A toy quadcopter's tail needs a cover over its charging socket, drawn tight onto the lower shell and trapped by the upper shell, which is fitted last. With positions from the craft's middle and heights from the joint between the shells, the lower shell's tray is 16.8 mm wide and ends at y = 25.1, its inner side faces start at x = ±7.5 and lean in 2°, and they have windows 1.9 mm wide at y = 20.1 with top edges 4.8 mm down; the upper shell ends on lines from (±3.8, 15.9) to (±9.4, 18.3), its rim's underside 6.9 mm up; the socket, 4.25 mm wide and 3.4 mm high, opens at y = 25.1, with lands and a lamp beside it on a board whose top is level with the joint, and which is 13 mm wide at the rear and 11.8 mm beside the windows. The 20.5 g craft may fall 1 m onto it, and 200,000 are made a year.

Two clips and a tongue hold this cover, so it needs no screw. It is moulded in ABS with 1.1 mm walls, flush with the tray.

The clips are 1.8 mm wide and 1.15 mm thick at the root, and reach down inside the tray to the windows. Their barbs stand 0.35 mm past the tray's inner face. Going in, a clip bends by that much over about 4.8 mm: 1.5 × 1.15 × 0.35 / 4.8² = 2.6 % strain, about where ABS begins to yield, so the snap is for a few closings only and is to be tested. This bend stretches the corner between a clip's outer face and the underside of the cover's wall. Left sharp, the corner would about double the strain there; its 0.3 mm radius, a quarter of the clip's thickness, keeps it to about 1.4 × 2.6 = 3.6 %. That is still past yield, so the test must look for cracks there. The lower shell's designer is asked for a 0.4 mm chamfer, 2.4 mm long, on the tray's inner edge beside each clip. It clears the radius by 0.1 mm and leaves 0.5 mm of the edge to carry the cover; without it the cover would stand 0.1 mm off the tray. The barb's back slopes at 25°, so the spring of the clip pulls the cover down. A slide on each side of the mould forms barb and back.

The tongue, 4.6 mm wide, runs 2.2 mm forward under the upper shell's rim with 0.2 mm of play. Notches in the rear wall close round the socket and clear the lands and lamp. A fall on it is to be tested.

The model, in CadQuery:

```python
"""Tail cover. Snapped into the lower shell's tray; the upper shell then closes over its tongue. Heights run from the craft's underside, so the joint between the shells is at z = 14.5."""

import math
import cadquery as cq

SEAM = 14.5  # the shells part here
WALL = 0.9
INSIDE_RADIUS = 0.35
RIB_DRAFT = 0.6
TAIL_SEAM = [(3.8, 15.9), (9.4, 18.3)]  # the upper shell's end on the left side, swept back toward the flank
TAIL_GAP = 0.05
TAIL_END, TAIL_HALF, TAIL_RADIUS = 25.1, 8.4, 0.7
TAIL_TOP, TAIL_SPINE, TAIL_SHOULDER = 22.7, 3.5, 19.9
TRAY_DRAFT = 2
COVER_WALL = 1.1
TAIL_OPENING = 1.3  # the shell's rim laps the cover's section by this
TONGUE_WIDTH, TONGUE_LENGTH, TONGUE_PLAY = 4.6, 2.2, 0.2
CLIP_Y, CLIP_WIDTH, CLIP_THICKNESS, CLIP_PLAY = 20.1, 1.8, 1.15, 0.06  # the cover's two clips reach down into the tail's tray
CLIP_CATCH, CLIP_BARB, CLIP_RAMP, CLIP_PRELOAD = 9.7, 0.35, 25, 0.04  # the barb's sloping back draws the cover down onto the tray
CLIP_ROOT_RADIUS = 0.3  # in the corner that the snap stretches; the tray's inner edge still needs a 0.4 chamfer to clear it
COVER_NOTCHES = [(0, 4.9, 3.55), (0, 13.6, 1.1)]  # close round the charging socket; over its lands and the charge lamp
TONGUE_Z = TAIL_TOP - TAIL_OPENING - TONGUE_PLAY - COVER_WALL
ON_FLOOR = (True, True, False)


def lean(height, angle):
    return height * math.tan(math.radians(angle))


def both_sides(points):
    return [*points, *[(-x, y) for x, y in reversed(points) if x]]


def ahead_of_tail(shift, draft):
    """All that lies ahead of the tail's seam, whose face leans forward by the draft."""
    (x0, y0), (x1, y1) = TAIL_SEAM
    plan = both_sides([(x0, y0), (x1, y1), (x1 + 5, y1 + 5 * (y1 - y0) / (x1 - x0)), (x1 + 5, -35)])
    sections = [
        cq.Wire.makePolygon([cq.Vector(x, y + shift - lean(rise, draft), SEAM + rise) for x, y in plan], close=True)
        for rise in (-2, 12)
    ]
    return cq.Workplane(obj=cq.Solid.makeLoft(sections, True))


def tail_block(inset=0):
    """The upper half of the tail block, running on into the fuselage; with an inset, the room inside."""
    base = SEAM - 0.3 * bool(inset)
    chamfer_size = TAIL_TOP - TAIL_SHOULDER - 0.4 * inset
    end, top = TAIL_END - inset, TAIL_TOP - inset
    side_view = (
        cq.Workplane("YZ")
        .polyline([(12, base - 1), (end + 0.03, base - 1), (end - 0.15, top - chamfer_size + 0.2), (end - chamfer_size - 0.75, top + 0.8), (12, top + 0.8)])
        .close()
        .extrude(10, both=True)
    )
    return (
        cq.Workplane("XZ")
        .polyline(both_sides([(TAIL_HALF - inset, base), (TAIL_HALF - 1.15 * inset - 0.15, TAIL_SHOULDER - 0.55 * inset), (TAIL_SPINE - 0.3 * inset, top)]))
        .close()
        .extrude(-30)
        .intersect(side_view)
        .edges()
        .filter(lambda e: e.Center().z > SEAM + 1 and e.Center().y > 13 and (e.Center().y > 21 or abs(e.Center().x) > 6))
        .fillet(INSIDE_RADIUS if inset else TAIL_RADIUS)
    )


def tray_wall(z):
    """The x of the inner face of the tray's side wall."""
    return TAIL_HALF - WALL - lean(SEAM + 0.3 - z, TRAY_DRAFT)


def notches():
    """The openings in the tail's rear wall over the seam; their ends lean so that the core shuts on the cavity."""
    openings = []
    for at, width, height in COVER_NOTCHES:
        sections = []
        for rise, end in ((-0.3, TAIL_END + 0.6), (height, TAIL_END + 0.5 - lean(height, 5))):
            half = width / 2 - lean(rise, 3)
            corners = [(at + half, TAIL_END - 2), (at + half, end), (at - half, end), (at - half, TAIL_END - 2)]
            sections.append(cq.Wire.makePolygon([cq.Vector(x, y, SEAM + rise) for x, y in corners], close=True))
        openings.append(cq.Solid.makeLoft(sections, True))
    return cq.Workplane("XY").newObject(openings)


def clip_profile():
    """Section of the cover's left clip, from its root at the seam down the outer face and round the barb."""
    root, neck = tray_wall(SEAM) - CLIP_PLAY, tray_wall(CLIP_CATCH) - CLIP_PLAY
    catch, tip = CLIP_CATCH + CLIP_PRELOAD + lean(CLIP_PLAY, CLIP_RAMP), tray_wall(CLIP_CATCH) + CLIP_BARB
    return [(root, SEAM), (neck, catch), (tip, catch - lean(tip - neck, CLIP_RAMP)), (neck - 0.1, catch - 1.1), (root - CLIP_THICKNESS + 0.08, catch - 1.1), (root - CLIP_THICKNESS, SEAM)]


def cover_clips():
    root = clip_profile()[0][0]
    # lies within the cover's wall, and gives the radius its corner
    anchor = cq.Workplane("XY", origin=(root + 0.25, CLIP_Y, SEAM)).box(0.7, CLIP_WIDTH, 0.3, centered=ON_FLOOR)
    return (
        cq.Workplane("XZ", origin=(0, CLIP_Y, 0))
        .polyline(clip_profile())
        .close()
        .extrude(CLIP_WIDTH / 2, both=True)
        .union(anchor)
        .edges()
        .filter(lambda e: abs(e.Center().x - root) < 0.01 and abs(e.Center().z - SEAM) < 0.01)
        .fillet(CLIP_ROOT_RADIUS)
        .mirror("YZ", union=True)
    )


def tail_cover_room():
    """The hollow of the cover, round the two ribs that carry its clips."""
    inner = clip_profile()[-1][0]
    height = TAIL_TOP - SEAM
    spread = 2 * lean(height, RIB_DRAFT)
    ribs = (
        cq.Workplane("XY", origin=(0, CLIP_Y, TAIL_TOP))
        .pushPoints([(inner + 0.7, 0), (-inner - 0.7, 0)])
        .rect(1.4 + spread, CLIP_WIDTH + spread)
        .extrude(-height, taper=RIB_DRAFT)
    )
    return tail_block(COVER_WALL).cut(ribs)


tongue_root = cq.Workplane("XY", origin=(0, TAIL_SEAM[0][1], TONGUE_Z)).box(
    TONGUE_WIDTH, 2.2, TAIL_TOP - 0.5 - TONGUE_Z, centered=ON_FLOOR
)
# the tongue reaches under the upper shell's rim
tongue = cq.Workplane("XY", origin=(0, TAIL_SEAM[0][1] + (0.5 - TONGUE_LENGTH) / 2, TONGUE_Z)).box(
    TONGUE_WIDTH, TONGUE_LENGTH + 0.5, COVER_WALL, centered=ON_FLOOR
)

result = (
    tail_block()
    .cut(tail_cover_room())
    .union(tongue_root)
    .cut(ahead_of_tail(TAIL_GAP, -0.7))
    .cut(notches())
    .union(tongue)
    .union(cover_clips())
)
```
